End wall of a desk robot's drum, for a wheel and a coaxial arm. Datum: axle at mid-drum; z outward, x ahead, y up, mm.

- Shell: inner radius 40.5, to z 42.5; screw bosses to z 40.5, radius 35.8, at −20° and 200°. Lid's lip covers z 41.5–42.5 down to radius 39.3, from 55° to 150°.
- Wheel hub: z 45.1–63.15, greased, on a 20 journal with DIN 471 circlip. Rim's inside: radius 39.7 from z 43.1; keep hair out.
- Arm shaft: bearings 10 × 15 × 4, from z 40.5 and 61.8.
- Gearmotor: face z 40.5, axis x −22.5, screws y ±4.5.
- Servo: tabs at z 22, screws (20.6, ±17.5); pinion (20.6, 6.5), radius 8: keep leads out.
- Arm's stop lug: 24° wide, radius to 14.2, z 37.6–39.9; its middle travels 24–107°.

Loads: inner bearing 150 N, outer 100 N, stops 3.3 N m, wheel 28 N. 20,000 a year.

Stiffness, a running surface and many fixings in one piece point to glass-filled nylon, injection moulded. The plate is 2 mm thick with six low ribs outside.

The wheel runs on the spigot as moulded. At the spigot's root the outer bearing's 100 N makes 100 × 18.8 = 1880 N mm, about 3 MPa. The circlip's groove lies over the outer bearing and still leaves 2 mm of wall.

Thin bearing rings take the shape of their seats, so a mould alone isn't true enough. Both seats are moulded with 0.25 mm of stock and bored to 14.94 mm in one chucking, which also lines them up.

Two posts reach in to the servo's tabs. Two lugs stop the arm: 3.3 N m at 12.9 mm is 255 N, on about 6.2 mm², or 41 MPa. A small fence keeps leads out of the servo's pinion.

A ring-shaped lip reaches to z 45, inside the rim with about 0.7 mm of gap, against hair.

The model, in CadQuery:

```python
"""Right frame."""

from math import copysign, cos, radians, sin, sqrt, tan
import cadquery as cq

ARM_RISE = 48
ARM_RANGE = (-20, 55)
OVERTRAVEL = 4
WALL = 2
RIB = 1.2
DRAFT = 0.6
PILOT, CLEAR, BOSS = 1.6, 2.3, 4.5
DRUM_R, DRUM_END = 42.5, 42.5
ROOM_R, FRAME_IN = DRUM_R - WALL, DRUM_END - WALL
LUG_R = 35.8
LUG_ANGLES, CLASP_ANGLES = (-20, 200), (55, 150)  # degrees up from straight ahead
FRAME_R, FRAME_RIM, LIP_R, LIP_END = ROOM_R - 0.1, 41.4, 39, 45
SPIGOT_R = 10
SPIGOT_END = 65.8
SPIGOT_BORE_R = 6.8
ARM_BEARING = (10, 15, 4)  # 6700
ARM_BEARINGS_Z = (FRAME_IN, SPIGOT_END - ARM_BEARING[2])
ARM_SEAT_D = ARM_BEARING[1] - 0.06  # thin rings need truer seats than a mould gives, so both are bored in one chucking
WHEEL_SHOULDER = 45
WHEEL_CLIP, WHEEL_CLIP_Z, WHEEL_GROOVE_W = (19, 2.6, 1.2), 63.25, 1.3  # DIN 471 for 20: groove, width, thickness
WHEEL_MODULE = 0.6
PINION_TEETH = 15
HUB_TEETH = 60
MOTOR_OFFSET = WHEEL_MODULE * (PINION_TEETH + HUB_TEETH) / 2
MOTOR_HOLES = (-4.5, 4.5)
PINION_HUB_D = 5
PINION_ROOM_D, PINION_ROOM_Z = PINION_HUB_D + 0.5, DRUM_END - 1
ARM_MODULE, SERVO_TEETH, ARM_TEETH = 0.8, 18, 36
ARM_CENTRES, SERVO_OUTPUT = ARM_MODULE * (SERVO_TEETH + ARM_TEETH) / 2, 6.5
SERVO_X = sqrt(ARM_CENTRES**2 - SERVO_OUTPUT**2)
SERVO_HOLES = (-17.5, 17.5)
SERVO_TABS_Z = 22
SERVO_TOP = 29
GEAR_OUT = 37
CLUTCH_R = 10.5
STOP_HALF = 12


def lean(height, angle=DRAFT):
    """How far a drafted wall leans over its height."""
    return abs(height) * tan(radians(angle))


def polar(radius, angle):
    return radius * cos(radians(angle)), radius * sin(radians(angle))


def turn(corners, start=0, arc=360):
    """Revolves an outline of (radius, z) about Z."""
    ring = cq.Workplane("XZ").polyline(corners).close().revolve(arc, (0, 0, 0), (0, 1, 0))
    return ring.rotate((0, 0, 0), (0, 0, 1), start) if start else ring


def peg(places, d, root, tip):
    """Round bosses or holes along Z, d across at the tip and drafted from the root."""
    r, height = d / 2, abs(tip - root)
    way = cq.Vector(0, 0, copysign(1, tip - root))
    one = cq.Solid.makeCone(r + lean(height), r, height, cq.Vector(0, 0, root), way)
    return cq.Workplane("XY").pushPoints(places).eachpoint(one)


def hole(places, d, mouth, floor):
    return cq.Workplane("XY", origin=(0, 0, mouth)).pushPoints(places).circle(d / 2).extrude(floor - mouth)


def pad(place, length, width, root, tip):
    """Blocks or ribs along Z, length by width at the tip and drafted from the root."""
    more = lean(tip - root)
    plane = cq.Plane((0, 0, root), (1, 0, 0), (0, 0, copysign(1, tip - root)))
    return (
        cq.Workplane(plane)
        .rect(length + 2 * more, width + 2 * more)
        .extrude(abs(tip - root), taper=DRAFT)
        .translate((*place, 0))
    )


FRAME_SCREWS = [polar(LUG_R, a) for a in LUG_ANGLES]


def spigot_r(z):
    """The drafted journal on which a wheel runs."""
    return SPIGOT_R + lean(WHEEL_CLIP_Z - z)


def side_frame():
    """The plate and its spigot."""
    motor_x, lip, groove, groove_end = -MOTOR_OFFSET, lean(LIP_END - DRUM_END, 1), WHEEL_CLIP[0] / 2, WHEEL_CLIP_Z + WHEEL_GROOVE_W
    start, end = CLASP_ANGLES
    frame = turn([
        (FRAME_R - 0.3, FRAME_IN), (FRAME_R, FRAME_IN + 0.3), (FRAME_R, DRUM_END),
        (LIP_R, DRUM_END), (LIP_R - lip, LIP_END), (LIP_R - 1.1, LIP_END), (LIP_R - 1.1 - lip, DRUM_END),
        (SPIGOT_R + 1.5, DRUM_END), (SPIGOT_R + 1.4, WHEEL_SHOULDER), (spigot_r(WHEEL_SHOULDER), WHEEL_SHOULDER),
        (SPIGOT_R, WHEEL_CLIP_Z), (groove, WHEEL_CLIP_Z), (groove, groove_end), (SPIGOT_R, groove_end), (SPIGOT_R, SPIGOT_END - 0.4),
        (SPIGOT_R - 0.4, SPIGOT_END),
        (SPIGOT_BORE_R, SPIGOT_END), (SPIGOT_BORE_R + lean(SPIGOT_END - FRAME_IN), FRAME_IN),
    ])
    frame = (
        frame.edges()
        .filter(lambda e: e.geomType() == "CIRCLE" and abs(e.radius() - SPIGOT_R - 1.5) < 1e-3)
        .fillet(0.6)
    )
    frame = frame.cut(turn(
        [(LIP_R, DRUM_END), (LIP_R + 0.02, FRAME_RIM), (DRUM_R, FRAME_RIM), (DRUM_R, DRUM_END)],
        start - 3, end - start + 6,
    ))
    rib = pad((24.6, 0), 27.4, RIB + 0.2, DRUM_END, LIP_END - 0.7)
    for angle in (45, 90, 135, 225, 270, 315):
        frame = frame.union(rib.rotate((0, 0, 0), (0, 0, 1), angle))
    return (
        frame.cut(hole(FRAME_SCREWS, CLEAR, FRAME_IN, DRUM_END))
        .cut(hole([(motor_x, 0)], 4.1, FRAME_IN, DRUM_END))
        .cut(hole([(motor_x, 0)], PINION_ROOM_D, PINION_ROOM_Z, DRUM_END))
        .cut(hole([(motor_x, y) for y in MOTOR_HOLES], 1.8, FRAME_IN, DRUM_END))
    )


def arm_seat(mouth, floor):
    """The seat of one of the arm's two bearings with its lead-in."""
    r = ARM_SEAT_D / 2
    return turn([(0, mouth), (r + 0.4, mouth), (r, mouth + copysign(0.4, floor - mouth)), (r, floor), (0, floor)])


posts = [(SERVO_X, y) for y in SERVO_HOLES]
low, high = (ARM_RISE + end for end in ARM_RANGE)
guard = ARM_MODULE * (SERVO_TEETH / 2 + 1) + 1

# keeps leads out of the servo's pinion
fence = turn(
    [(guard, FRAME_IN), (guard + 0.12, SERVO_TOP), (guard + 1.1, SERVO_TOP), (guard + 1.22, FRAME_IN)], 180
).intersect(pad((guard, -0.5), 16, 13, FRAME_IN, SERVO_TOP))

frame = side_frame().union(peg(posts, BOSS + 0.2, FRAME_IN, SERVO_TABS_Z))
for x, y in posts:
    frame = frame.union(pad((x + 4, y), 6, RIB, FRAME_IN, SERVO_TABS_Z + 3))

# Cored holes in which the screws form their threads
frame = frame.cut(peg(posts, PILOT - lean(7.5), SERVO_TABS_Z, SERVO_TABS_Z + 7.5))
frame = frame.cut(peg(posts, 2, LIP_END, SERVO_TABS_Z + 9.5))

for start in (low - OVERTRAVEL - 3 * STOP_HALF, high + OVERTRAVEL + STOP_HALF):  # the arm's stops
    frame = frame.union(turn(
        [(CLUTCH_R + 1, FRAME_IN), (CLUTCH_R + 1.1, GEAR_OUT + 0.6), (CLUTCH_R + 3.9, GEAR_OUT + 0.6), (CLUTCH_R + 4, FRAME_IN)],
        start, 2 * STOP_HALF,
    ))
frame = frame.union(fence.translate((SERVO_X, SERVO_OUTPUT, 0)))

for mouth, floor in ((FRAME_IN, FRAME_IN + ARM_BEARING[2]), (SPIGOT_END, ARM_BEARINGS_Z[1])):
    frame = frame.cut(arm_seat(mouth, floor))

result = frame
```
